Make the upper cover of a robot's second arm, 500 a year, closed to 1 mm wires. The datum is the elbow axis in the frame's top face.

A rib on the frame, 14 mm high, follows round ends of 47.2 mm radius about x −250 and 121. It has M3 threads on both sides at x −234, −64 and 106, 9 mm up. Under the cover stand two 60 mm square motors, whose top 22 mm is a round 54 mm cap with a 2 mm bevel: one at x −167, 162 mm high, one at x 100, 109 mm high. Sockets at the elbow reach y ±63.

A 65 mm column rises at the elbow, with a 110 mm reducer above it. For service the cover must lift 70 mm over that reducer; a foam ring fills the gap. At x −250 a lifting shaft with a 38 mm collar moves down to a fixed 55 mm cap, 69.5 mm up. The first arm passes at 256 mm.

This shell is long, curved and needed by the hundred, so I mould it in flame-retardant ABS with 2.5 mm walls and 0.6° of draft. The six side holes are drilled in a jig afterwards, which spares the mould two slides.

The foot is 471 mm long and fits round the frame's rib. At the elbow a 140 mm wide barrel gives room for the sockets. The roof is 183 mm high there, curves gently down over the front motor with about 4 mm to spare at its front edge, and slopes over the lower rear one.

Round the column is a well, 112 mm wide and 22 mm deep: 1 mm a side for the reducer to pass, with a wall for the foam ring to press on. At the nose an inner tube, 2 mm thick and about 44 mm wide inside at its foot, ends 1 mm above the cap and shuts the belts off from the shaft's opening. Slanting ledges run along both sides.

The part in CadQuery (millimetres):

```python
"""Second arm cover."""

import math
import cadquery as cq

SUNK = 2.24  # ISO 10642: head over thread diameter


def stadium(x0, x1, r):
    return cq.Workplane("XY").center((x0 + x1) / 2, 0).slot2D(abs(x1 - x0) + 2 * r, 2 * r)


def slope(degrees):
    return math.tan(math.radians(degrees))


ARM = 250  # from the elbow axis, J2, to the lifting shaft, the quill
STROKE = 150
OVERTRAVEL = 3  # from each end of the stroke to its bumper
Z_COVER_TOP = -250
Z_FRAME_TOP = -433
Z_TIP = -517.5
ROOT_R = 1.25  # half a wall, in the inside corners
NOSE = -ARM
TAIL = 121
ARM2_R, BARREL_R = 50, 70
BAND_R = ARM2_R + 0.1  # the cover's foot band
BUMPER_T = 3
QUILL_LENGTH, COLLAR_H = 320, 10
STOP_TOP = Z_TIP - Z_FRAME_TOP + QUILL_LENGTH - COLLAR_H - STROKE - OVERTRAVEL - BUMPER_T  # the seat of the lower limit's bumper


class COVER:
    wall, draft, edge, blend = 2.5, 0.6, 4.5, 8
    height = Z_COVER_TOP - Z_FRAME_TOP
    band, ledge = 23.5, 3
    waist, upper_nose, upper_tail, lower_nose, lower_tail = -89, 43.2, 44.2, 47.8, 48.8
    crown_from, crown_r = -40, 800
    slope_from, slope, slope_r = 70, 36.5, 12
    front_crease, rear_crease = (NOSE, 88, 11), (0, 102, 10)  # x, height there, degrees
    opening, well = 112, 22
    chimney, chimney_top = 50, 174
    tube, tube_foot, tube_wall = 46, STOP_TOP + 1, 2


COVER_SCREW_X, COVER_SCREW_Z = (-234, -64, 106), 9
COVER_SIDE = BAND_R - COVER_SCREW_Z * slope(COVER.draft)

# Where the chimney, or the tube inside it, meets the roof
CHIMNEY_ROOT = cq.selectors.BoxSelector((NOSE - 30, -30, 140), (NOSE + 30, 30, 172), boundingbox=True)


def top_edges(body, above):
    """The rim of a roof: where it meets the walls."""
    roof = [f for f in body.faces().vals() if f.normalAt().z > 0.5 and f.Center().z > above]
    edges = [e for f in roof for e in f.Edges()]
    return [e for e in edges if sum(e.isSame(other) for other in edges) == 1]


def tapered_outline(stations, inset):
    """Round ends at the first and last of the stations (x, half width), and straight flanks through the one between."""
    (x0, r0), (px, py), (x1, r1) = [(x, half - inset) for x, half in stations]
    a0 = math.atan2(py, px - x0) + math.acos(r0 / math.hypot(px - x0, py))
    a1 = math.atan2(py, px - x1) - math.acos(r1 / math.hypot(px - x1, py))
    ax, ay = x0 + r0 * math.cos(a0), r0 * math.sin(a0)
    bx, by = x1 + r1 * math.cos(a1), r1 * math.sin(a1)
    return (
        cq.Workplane("XY")
        .moveTo(ax, -ay)
        .lineTo(px, -py)
        .lineTo(bx, -by)
        .threePointArc((x1 + r1, 0), (bx, by))
        .lineTo(px, py)
        .lineTo(ax, ay)
        .threePointArc((x0 - r0, 0), (ax, -ay))
        .close()
    )


def cover_roof(inset):
    """Seen from the side: a crown toward the nose, level at the column, a slope over the tail."""
    top, reach = COVER.height, 280
    nose = (COVER.crown_from - reach, top - COVER.crown_r + math.sqrt(COVER.crown_r ** 2 - reach ** 2))
    angle = math.radians(COVER.slope)
    t = COVER.slope_r * math.tan(angle / 2)
    roof = (
        cq.Workplane("XZ")
        .moveTo(nose[0], -10)
        .lineTo(200, -10)
        .lineTo(200, top - (200 - COVER.slope_from) * slope(COVER.slope))
        .lineTo(COVER.slope_from + t * math.cos(angle), top - t * math.sin(angle))
        .tangentArcPoint((COVER.slope_from - t, top), relative=False)
        .lineTo(COVER.crown_from, top)
        .tangentArcPoint(nose, relative=False)
        .close()
    )
    if inset:
        roof = roof.offset2D(-inset, "intersection")
    return roof.extrude(80, both=True)


def cover_step(stations, crease, inset):
    """A wider part of the cover's wall, which ends upward in a slanting, bevelled ledge. It is rounded inside under the ledge, and outside at the foot band."""
    x, height, angle = crease
    ledge = cq.Plane(origin=(x, 0, height + 2 * COVER.ledge - inset / 2), normal=(-slope(angle), 0, 1))
    step = (
        tapered_outline(stations, inset)
        .extrude(COVER.height, taper=COVER.draft)
        .cut(cq.Workplane(ledge).rect(1000, 1000).extrude(200))
    )
    step = step.newObject(top_edges(step, 10)).chamfer(2 * COVER.ledge)
    if inset:
        rim = [e for e in top_edges(step, 10) if e.Length() > 1 and (e.Center().x > COVER.waist) == (x > COVER.waist)]
        return step.newObject(rim).fillet(ROOT_R)
    step = step.union(stadium(NOSE, TAIL, BARREL_R).extrude(COVER.band))
    shoulder = step.faces("|Z").faces(">Z").val()
    step = step.newObject(shoulder.innerWires()[0].Edges()).fillet(ROOT_R)
    return step.intersect(stadium(NOSE, TAIL, BAND_R).extrude(COVER.height, taper=COVER.draft))


def cover_body(inset=0):
    """The second arm cover's outside, or with the wall as inset its room."""
    outline = tapered_outline([(NOSE, COVER.upper_nose), (COVER.waist, ARM2_R - 0.2), (TAIL, COVER.upper_tail)], inset)
    plan = (
        cq.Sketch()
        .face(outline.val())
        .circle(BARREL_R - inset)
        .clean()
        .vertices(cq.selectors.BoxSelector((5 - BARREL_R, -100, -1), (BARREL_R - 5, 100, 1)))
        .fillet(COVER.blend + inset)
        .reset()
    )
    body = (
        cq.Workplane("XY")
        .placeSketch(plan)
        .extrude(COVER.height + 5, taper=COVER.draft)
        .intersect(cover_roof(inset))
    )
    body = body.newObject(top_edges(body, 60)).fillet(COVER.edge - inset)

    front = cover_step([(NOSE, COVER.lower_nose), (COVER.waist - 6, ARM2_R - 0.5), (-20, 30)], COVER.front_crease, inset)
    rear = cover_step(
        [(COVER.waist - 50, 40), (COVER.waist + 4, ARM2_R - 0.4), (TAIL, COVER.lower_tail)], COVER.rear_crease, inset
    ).intersect(cover_roof(inset + 1))
    if inset:
        rear = rear.edges(">X").fillet(ROOT_R)
    body = body.union(front).union(rear)

    if inset:
        band = (
            stadium(NOSE, TAIL, BAND_R - inset)
            .extrude(COVER.band - inset, taper=COVER.draft)
            .faces(">Z")
            .edges()
            .fillet(ROOT_R)
        )
        body = body.union(band)
    return body


def cone(d0, d1, z0, z1, x):
    return cq.Workplane(obj=cq.Solid.makeCone(d0 / 2, d1 / 2, z1 - z0, cq.Vector(x, 0, z0), cq.Vector(0, 0, 1)))


def quill_tube(wall):
    """It leads from the chimney down to the stop cap, and shuts the belts off from the quill's opening."""
    top = COVER.tube + 2 * wall
    return cone(top - 2 * (COVER.chimney_top - COVER.tube_foot) * slope(COVER.draft), top, COVER.tube_foot, COVER.chimney_top, NOSE)


def well(wall):
    """Round the column. It passes the J2 reducer, so the cover rises 70 and bares the belts' screws and both wrist sockets.

    To change a wrist motor, the arm is unplugged there, let down on its six column screws, and opened on the bench."""
    foot = COVER.opening + 2 * wall
    return cone(foot, foot + 2 * COVER.well * slope(1), COVER.height - COVER.well, COVER.height, 0)


def cover_outside():
    return (
        cover_body()
        .union(cone(COVER.chimney + 80 * slope(1), COVER.chimney, COVER.chimney_top - 40, COVER.chimney_top, NOSE))
        .edges(CHIMNEY_ROOT)
        .fillet(ROOT_R)
        .cut(quill_tube(0))
        .cut(well(0))
    )


def at_well_root(edge):
    """Whether the edge is where the well meets the roof of the room."""
    p = edge.positionAt(0.5)
    return p.z > COVER.height - 5 and abs(math.hypot(p.x, p.y) - COVER.opening / 2 - COVER.wall) < 0.5


def cover_room():
    return (
        cover_body(COVER.wall)
        .cut(quill_tube(COVER.tube_wall))
        .edges(CHIMNEY_ROOT)
        .fillet(ROOT_R)
        .cut(well(COVER.wall))
        .edges()
        .filter(at_well_root)
        .fillet(ROOT_R)
    )


cover = cover_outside().cut(cover_room())

# Countersunk screw holes, in pairs through the foot band
hole_r, sunk_r = 3.4 / 2, 3 * SUNK / 2
half = [(0, -1), (sunk_r, -1), (sunk_r, 0), (hole_r, sunk_r - hole_r), (hole_r, COVER.wall + 1), (0, COVER.wall + 1)]
screw_holes = (
    cq.Workplane("XY")
    .polyline([(r, COVER_SIDE - depth) for r, depth in half])
    .close()
    .revolve(360, (0, 0), (0, 1))
    .mirror("XZ", union=True)
)
for x in COVER_SCREW_X:
    cover = cover.cut(screw_holes.translate((x, 0, COVER_SCREW_Z)))

result = cover
```
